Inductive switches on a travelling carriage must be triggered at three places along a beam. Design the target they see; the same part serves all three places, so we need 360 a year.

Datum: the midpoint between two M5 threads, 50 mm apart along the track, in the beam's vertical side wall. The switch passes with its sensing face downward, 30.5 above the datum and 86 to 104 out from the wall. Its range is 5 mm, and we want a 2.5 mm gap that can be adjusted by 2 mm either way.

At the ends of travel, the switch's centre must be over the target from 60 mm before the carriage touches its buffer until the buffer is squeezed by 15. It passes the datum 20 mm before the carriage touches the buffer. Stay within 130 of the wall, where a cable chain moves. No load but a knock from a boot. Coolant mist.

An inductive switch sees steel at its full range, so the target can be the bracket itself: one strip of 4 mm S235, laser cut and bent once.

The upper leg reaches 108 mm from the wall, 4 past the switch and 22 short of the chain's limit. Along the track it must cover 60 + 15 = 75 mm; I make it 80, so it still covers the switch when the buffer is squeezed by 20.

The lower leg hangs 40 below the top face. Its two slots are centred 28 below that face, which sets the gap to 30.5 - 28 = 2.5 mm. They are 10 long and 5.5 wide, so an M5 screw allows 2.5 mm up or down.

The bend has an inside radius of 4, equal to the thickness. After bending, the part is tumbled to round its edges and powder coated.

The part in FreeCAD (millimetres):

```python
"""Switch cam. The origin is in the top face, at the wall, 28 above the datum; x points away from the wall, y along the track."""

import math
import FreeCAD as App
import Part
from FreeCAD import Vector

FAR = Vector(0, 1, 0)
CLEAR = {3: 3.4, 4: 4.5, 5: 5.5, 6: 6.6, 8: 9, 10: 11, 12: 13.5, 16: 18}
CAM_W = 80
CAM_REACH = 108
CAM_LEG = 40
CAM_T = 4
CAM_SLOT = 10


def shape(points):
    """A face through corners (x, y) or (x, y, radius)."""
    corners = [Vector(p[0], p[1], 0) for p in points]
    edges = []
    ends = []
    for i, p in enumerate(points):
        c = corners[i]
        if p[2:] and p[2]:
            r = p[2]
            u = (corners[i - 1] - c).normalize()
            v = (corners[(i + 1) % len(corners)] - c).normalize()
            half = u.getAngle(v) / 2
            d = r / math.tan(half)
            start, end = c + u * d, c + v * d
            mid = c + (u + v).normalize() * (r / math.sin(half) - r)
            arc = Part.Arc(start, mid, end).toShape()
            ends.append((start, end, arc))
        else:
            ends.append((c, c, None))
    for i, (start, end, arc) in enumerate(ends):
        if arc:
            edges.append(arc)
        edges.append(Part.makeLine(end, ends[(i + 1) % len(ends)][0]))
    return Part.Face(Part.Wire(edges))


def along_y(face, y0, y1):
    upright = face.rotated(Vector(0, 0, 0), Vector(1, 0, 0), 90)
    return upright.translated(FAR * y0).extrude(FAR * (y1 - y0))


def slot(y, z, length, width, depth):
    """An upright slot through the wall leg, centred on (y, z), from x = 0."""
    r = width / 2
    h = length / 2 - r
    a, b = Vector(0, y - r, z - h), Vector(0, y + r, z - h)
    c, d = Vector(0, y + r, z + h), Vector(0, y - r, z + h)
    wire = Part.Wire([
        Part.Arc(a, Vector(0, y, z - length / 2), b).toShape(),
        Part.makeLine(b, c),
        Part.Arc(c, Vector(0, y, z + length / 2), d).toShape(),
        Part.makeLine(d, a),
    ])
    return Part.Face(wire).extrude(Vector(depth, 0, 0))


CAM_SCREWS = [(y, 12 - CAM_LEG) for y in (-25, 25)]


def make_switch_cam():
    t = CAM_T
    cam = along_y(shape([(0, -CAM_LEG), (t, -CAM_LEG), (t, -t, t), (CAM_REACH, -t), (CAM_REACH, 0), (0, 0, 2 * t)]), -CAM_W / 2, CAM_W / 2)
    for y, z in CAM_SCREWS:  # slots set the gap to the switch
        cam = cam.cut(slot(y, z, CAM_SLOT, CLEAR[5], t))
    return cam


result = make_switch_cam()
Part.show(result)
```
